Inside an SC fibre port, something has to catch the connector and let it go again when its shell is pulled. That is your part; we build 100,000 a year.

The datum is the optical axis and the front face of a rubber gasket, 9.0 x 6.6, which your part presses evenly. Ribs above and below, 5.1 apart and 6.0 wide, stop your part 1.1 in front of the gasket. A barrel of 4.65 diameter passes through, to 5.8 forward.

The connector is held 7.9 forward by two square faces 3.2 wide, 5.3 apart. Beside them, over a height of 5.2, the shell needs ramps to lift the catches. Each catch must spring 0.8 outward.

The side walls are 4.6 right and 6.6 left, but on the left a guide for the connector stands in to 4.6, from 1.9 to 2.9 forward. A window in the right wall, from 2.9 to 9.6 forward, 4.3 high and 5.5 at the catch, gives room to 5.4. The port's front wall stands 9.7 forward. The pull is 50 N in all, at up to 70 °C.

Springing catches, a flat pressing face and 70 °C point to one moulding in a tough, heat-resistant plastic: PPSU.

A plate 9.0 x 6.6 and 1.1 thick fills the space between gasket and ribs, with a 4.7 hole for the barrel. From it reach two arms, 1.0 thick and 4.0 high. Their inner faces are 3.45 from the axis, so the catches stand in by 0.8. Springing out by that much over 6.8 of length strains an arm by 1.5 x 1.0 x 0.8 / 46 = 2.6 %, below PPSU's yield at about 7 %.

Under 50 N each arm takes 25 N, 0.9 off its middle: 6 + 34 = 40 MPa. PPSU yields at about 70 MPa in a cool room and about 55 at 70 °C, so the arms bear it.

The same 22.5 Nmm bends the arms outward. If the faces slid freely, the catches would move 22.5 x 46 / (2 x 2300 x 0.33) = 0.7, nearly all of their 0.8. Keeping them in takes 1.5 x 22.5 / 6.8 = 5 N on each, so the hold rests on a friction of at least 5 / 25 = 0.2 between catch and connector. Pull first mouldings with 50 N at 70 °C before the series starts.

The catches have 30 degree lead-ins in front and square faces behind. Ears beside them slope over 0.6 mm, so that the shell can lift the arms. The square faces are undercuts, so the plate has a slot 6.9 x 3.2 through which a slide forms them.

The model, in CadQuery:

```python
"""SC clip. Two arms hold the SC connector by square catches; the ramps of its shell lift them by the ears beside each catch."""

from math import radians, tan
import cadquery as cq

OPTICAL_Y = 3.4
BARREL = 4.65
CATCH, HOOK_GAP, HOOK_W, HOOK_LEAD = 7.0, 5.3, 3.2, 30  # hooks before the optical plane
HEAD_W, HEAD_RAMP = 5.2, 0.6  # over the hooks' ears, which the connector's shell lifts
PLAY = 0.05
PORT_DRAFT = 0.5
RIB_Y = 3.6
FLANGE_L = 1.7
GASKET_T = 1.0
GASKET_SQUEEZE = 0.2
PLATE_W = 9.0
PLATE_H = 6.6
CLIP_Y = FLANGE_L + GASKET_T - GASKET_SQUEEZE
CLIP_T, CLIP_ARM_X, CLIP_ARM_T, CLIP_ARM_H, CLIP_BORE = RIB_Y - CLIP_Y, 3.45, 1.0, 4.0, BARREL + PLAY
CLIP_CATCH = OPTICAL_Y + CATCH - CLIP_Y


catch, inner, outer = CLIP_CATCH, CLIP_ARM_X, CLIP_ARM_X + CLIP_ARM_T
end = catch + 0.2 + (inner - HOOK_GAP / 2) / tan(radians(HOOK_LEAD))
arm = [(outer, CLIP_T / 2), (outer, catch), (inner, catch), (inner, CLIP_T + 0.3), (inner - 0.3, CLIP_T), (inner - 0.3, CLIP_T / 2)]
hook = [(outer, catch), (inner + 0.6, end), (inner, end), (HOOK_GAP / 2, catch + 0.2), (HOOK_GAP / 2, catch)]
ears = hook + [(inner, catch - HEAD_RAMP), (outer, catch - HEAD_RAMP)]

clip = (
    cq.Workplane("XY")
    .center(0, CLIP_T / 2)
    .rect(PLATE_W, CLIP_T)
    .extrude(PLATE_H / 2, both=True, taper=PORT_DRAFT)
)
middle_of_ear, ear_w = (HEAD_W + HOOK_W) / 4, (HEAD_W - HOOK_W) / 2
for profile, z, width in ((arm, 0, CLIP_ARM_H), (hook, 0, HOOK_W), (ears, -middle_of_ear, ear_w), (ears, middle_of_ear, ear_w)):
    side = cq.Workplane("XY", origin=(0, 0, z)).polyline(profile).close().extrude(width / 2, both=True)
    clip = clip.union(side).union(side.mirror("YZ"))

# hole for the barrel, slotted for the core that forms the catches
across = cq.Workplane("XZ", origin=(0, catch, 0))
clip = clip.cut(across.circle(CLIP_BORE / 2).extrude(catch))
clip = clip.cut(across.rect(2 * inner, HOOK_W).extrude(catch))

result = clip
```
